The lift of a pipetting robot hangs on an upright plate, 72 mm wide but only 10 mm thick, standing on a steel floor plate with two screws in the middle of its thickness. This part braces its foot from behind. A hand pressing down with 20 N, 128 mm in front of the upright, tips it forward with 2.6 N m; a lift driven into a plate is pushed up there with an estimated 80 N, which tips it back. Taking the upright's rear face, its centreline and the floor's top as datum, the upright offers two M4 clearance holes 14 mm each side and 13 mm up, and the floor two more 27 mm each side and 23 mm back. A motor hangs above, its underside 22.6 mm over the floor from 11.5 mm back. The place is covered but not sealed, at 5 to 40 °C. We build 400 robots a year.

The upright alone would stand on a 10 mm footing. Its two screws have a 5 mm lever about the rear edge, so a crash would pull each with 80 x 138 / 5 / 2 = 1104 N. A block 30 mm deep extends the footing to 40 mm. Tipping back about its rear edge, the same screws carry 80 x 168 / 35 / 2 = 192 N each. Against the hand, the block's own screws sit 33 mm behind the upright's front edge and carry 2560 / 33 / 2 = 39 N each.

It is a plain block of 6061 aluminium, 72 x 30 x 20 mm, milled on all faces so that foot and front are flat and square. The width matches the upright. The 20 mm height leaves 2.6 mm under the motor.

Four M4 threads, 12 mm deep, take screws from below and from the front, so nothing has to be reached under the motor. It is tumbled and black anodised.

CAD program (FreeCAD, mm):

```python
"""Spine heel, the block behind the upright (the spine).

x = 0 is the upright's centreline, y = 242 its rear face and z = 16.35 the floor's top; y runs to the back and z up.
"""

import FreeCAD as App
import Part
from FreeCAD import Vector

FOOT_H, CHASSIS_T = 10, 6.35
FLOOR = FOOT_H + CHASSIS_T
SPINE_W = 72
SPINE_Y = (232, 242)
HEEL_L = 30
HEEL_H = 20
PITCH = {2: 0.4, 3: 0.5, 4: 0.7, 5: 0.8}
DOWN = Vector(0, 0, -1)
FORE = Vector(0, -1, 0)
BOTH = (-1, 1)


def facing(way, *points):
    """Places at the points, each facing along the way."""
    return [(Vector(*point), way) for point in points]


HEEL_HOLES = facing(DOWN, *[(side * 27, SPINE_Y[1] + HEEL_L - 7, FLOOR) for side in BOTH])
HEEL_TIES = facing(FORE, *[(side * 14, SPINE_Y[1], FLOOR + 13) for side in BOTH])


def drilled(shape, places, d, depth):
    for point, way in places:
        shape = shape.cut(Part.makeCylinder(d / 2, depth, point, way * -1))
    return shape


def tapped(shape, places, d, depth):
    """Blind threads, with the tap drill three pitches deeper."""
    shape = drilled(shape, places, d, depth)
    return drilled(shape, places, d - PITCH[d], depth + 3 * PITCH[d])


heel = Part.makeBox(SPINE_W, HEEL_L, HEEL_H, Vector(-SPINE_W / 2, SPINE_Y[1], FLOOR))
heel = tapped(heel, HEEL_HOLES + HEEL_TIES, 4, 12)

result = heel
Part.show(result)
```
